Carries a robot's nodding head on top of its neck. Datum: where the tilt axis crosses the neck's axis.

- Neck: a flat seat 24 mm below, with four M4 threads on a 29 mm circle and a 19 mm cable hole in the middle.
- Tilt servo on the left: 24 high, 46 long, 35 mm deep. Its output face lies 33 mm from the middle, with four M3 threads 8 mm above and below the axis, 16 and 30 mm behind it. A 20 mm horn turns there.
- On the right, a shoulder screw with M4 thread holds the idler bearing.
- The head's bracket straddles this part, its inner faces 40 mm to each side. Its flat back wall is 37 mm ahead of the axis; the wall's lower edge lies 2 mm above the axis.
- Tilt: 20° up, 15° down; hard stops 1.5° beyond. Servo stall: 4.9 N m.
- Sideways push on the head: 50 N, up to 150 mm above the axis.
- 100 a year.

Servo and idler need two parallel cheeks on one base, which is a U of bent sheet. I use 3.04 mm DC01, laser cut, folded twice and zinc plated. The cheeks stand 33 mm from the middle inside and 36 outside, 4 mm clear of the bracket.

The left cheek has a 21 mm hole for the horn and four clearance holes for the servo. The right one is tapped M4 for the shoulder screw. The base has four 4.5 mm holes and lets the cables through.

The hard stops are part of the cut outline. A horn on each cheek meets the bracket's back wall at 21.5° up, and a ledge meets its lower edge at 16.5° down. At stall the horns share about 4.9/0.017 = 290 N, which presses in the plane of the sheet.

The sideways push pulls one cheek up with 7,500/69 = 109 N, so the base bends beside its screws: (109 × 24 + 50 × 21)/106 mm³ = 35 N/mm².

The part in CadQuery (millimetres):

```python
"""Neck fork. Each cheek has a horn that stops the cradle's back looking up, and a ledge that stops its lower edge looking down.
The cradle is the head's bracket. The brief's datum lies at (0, -6, 1310); -Y is ahead, +X the robot's left, and Z points up."""

import math
import cadquery as cq

NECK_Y = -6
HEAD_Z = 1376
SHEET = 3.04
CLEAR = {3: 3.4, 4: 4.5, 5: 5.5, 6: 6.6}  # clearance holes, ISO 273 medium
SERVO_HOLES = [(x, y) for x in (8, -8) for y in (16, 30)]
HORN = (20, 7, 14)
NECK_TOP = 1286
PAN_BORE = 19.05
PAN_SCREWS = 29
TILT_Z, FORK_X, CRADLE_Y, CRADLE_SPAN = 1310, 33, -46, (1312, 1446)
CRADLE_BACK = CRADLE_Y + SHEET
TILT_RANGE, TILT_OVERRUN = (-20, 15), 1.5  # up and down; the cradle meets the fork so much further on
FAR = 400


def tilted(y, z, angle):
    """Where a point of the head lies at that tilt."""
    y, z, a = y - NECK_Y, z - TILT_Z, math.radians(angle)
    return NECK_Y + y * math.cos(a) - z * math.sin(a), TILT_Z + y * math.sin(a) + z * math.cos(a)


def channel(half_width, bottom, radius):
    """A long block along Y with its two lower edges rounded."""
    return (
        cq.Workplane("XY", origin=(0, 0, bottom))
        .box(2 * half_width, 2 * FAR, HEAD_Z - bottom, centered=(True, True, False))
        .edges("|Y and <Z")
        .fillet(radius)
    )


outside, top, rear, low = FORK_X + SHEET, TILT_Z + 15, NECK_Y + 37, NECK_TOP - 1
horn = [tilted(CRADLE_BACK, TILT_Z + rise, TILT_RANGE[0] - TILT_OVERRUN) for rise in (22, 12)]
ledge = [tilted(CRADLE_Y + back, CRADLE_SPAN[0], TILT_RANGE[1] + TILT_OVERRUN) for back in (10, -2)]
crest = (NECK_Y - 18, horn[0][1])
cheek = (
    cq.Workplane("YZ")
    .polyline([(ledge[1][0], low), (rear, low), (rear, top), (NECK_Y - 4, top), crest, *horn, *ledge])
    .close()
    .extrude(FAR, both=True)
)
for (y, z), radius in [((rear, top), 5), ((NECK_Y - 4, top), 6), (crest, 3), (ledge[0], 2)]:
    cheek = cheek.edges(cq.selectors.NearestToPointSelector((0, y, z))).fillet(radius)

servo_holes = (
    cq.Workplane("YZ", origin=(FORK_X, NECK_Y, TILT_Z))
    .circle((HORN[0] + 1) / 2)
    .pushPoints([(y, x) for x, y in SERVO_HOLES])
    .circle(CLEAR[3] / 2)
    .extrude(SHEET)
)
neck_holes = (
    cq.Workplane("XY", origin=(0, NECK_Y, NECK_TOP))
    .circle((PAN_BORE + 0.4) / 2)
    .rarray(PAN_SCREWS / math.sqrt(2), PAN_SCREWS / math.sqrt(2), 2, 2)
    .circle(CLEAR[4] / 2)
    .extrude(SHEET)
)
pivot_hole = cq.Workplane("YZ", origin=(-outside - 1, NECK_Y, TILT_Z)).circle(4 / 2).extrude(SHEET + 2)

fork = (
    channel(outside, NECK_TOP, 2 * SHEET)
    .cut(channel(FORK_X, NECK_TOP + SHEET, SHEET))
    .intersect(cheek)
    .cut(servo_holes)
    .cut(neck_holes)
    .cut(pivot_hole)
)

result = fork
```
